Four of these per catheter, 120 a year, turn an outside magnetic field into bending. Each sits between very soft 2 mm silicone lengths that are cast against its two end faces and must bond there.

At 10 mT it should give at least 24 µN m. It may be up to 12 mm long and weigh up to 0.07 g.

The four are magnetised at 195, 155, 180 and 155° from the tipward axis, all in one plane. No piece's direction may be lost between magnetising and casting, neither by roll nor by swapping ends. The workshop stocks stiff 0.33 mm wire.

The pull along the catheter is 0.5 N, and 1 N once in proof.

A stock bar magnet of this moment, set 25° off the axis, would nearly fill a 2 mm rod and leave hardly any skin. I mix firm silicone with its own mass of NdFeB powder, cast it in a split mould four at a time, and magnetise each piece afterwards. The soft silicone cures onto its ends.

The rod is 2 mm across, like its neighbours, and 10 mm long: 31.4 mm³. At 107 mT remanence that is 2.7 mA m², or 27 µN m at 10 mT. At 1.9 g/cm³ it weighs 0.06 g.

Two 0.33 mm cross holes, 2 and 8 mm from the base end, take the stock wire as pins in the magnetising tray and again in the casting mould. They fix the roll. The hole nearer the tip is 0.35 mm off the axis. On the pins alone the piece would still go in end for end, lying 0.35 mm to one side. So the tray, like the mould, must have a close 2 mm groove, with the base-end pin on its centre line and the other 0.35 mm off it. In that groove the piece fits one way only.

At the central hole 2.48 mm² is left, which bears 200 kPa in service and 400 in proof.

The model, in CadQuery:

```python
"""Magnetic segment. The link, and the magnet that the field turns: 2.7 mA m2 at a remanence of 107 mT."""

import cadquery as cq

BODY_D = 2
SEGMENT_L = 10
INDEX_D, INDEX_PITCH = 0.33, 6  # for the guide pins that keep a segment's roll angle in tray and mould
INDEX_KEY = 0.35  # the hole at the tip end is off the axis, so that in a close groove a segment fits its pins one way only
INDEX_AT = [((SEGMENT_L - INDEX_PITCH) / 2, 0), ((SEGMENT_L + INDEX_PITCH) / 2, INDEX_KEY)]

result = (
    cq.Workplane("YZ")
    .circle(BODY_D / 2)
    .extrude(SEGMENT_L)
    .copyWorkplane(cq.Workplane("XY", origin=(0, 0, BODY_D / 2)))
    .pushPoints(INDEX_AT)
    .hole(INDEX_D)
)
```
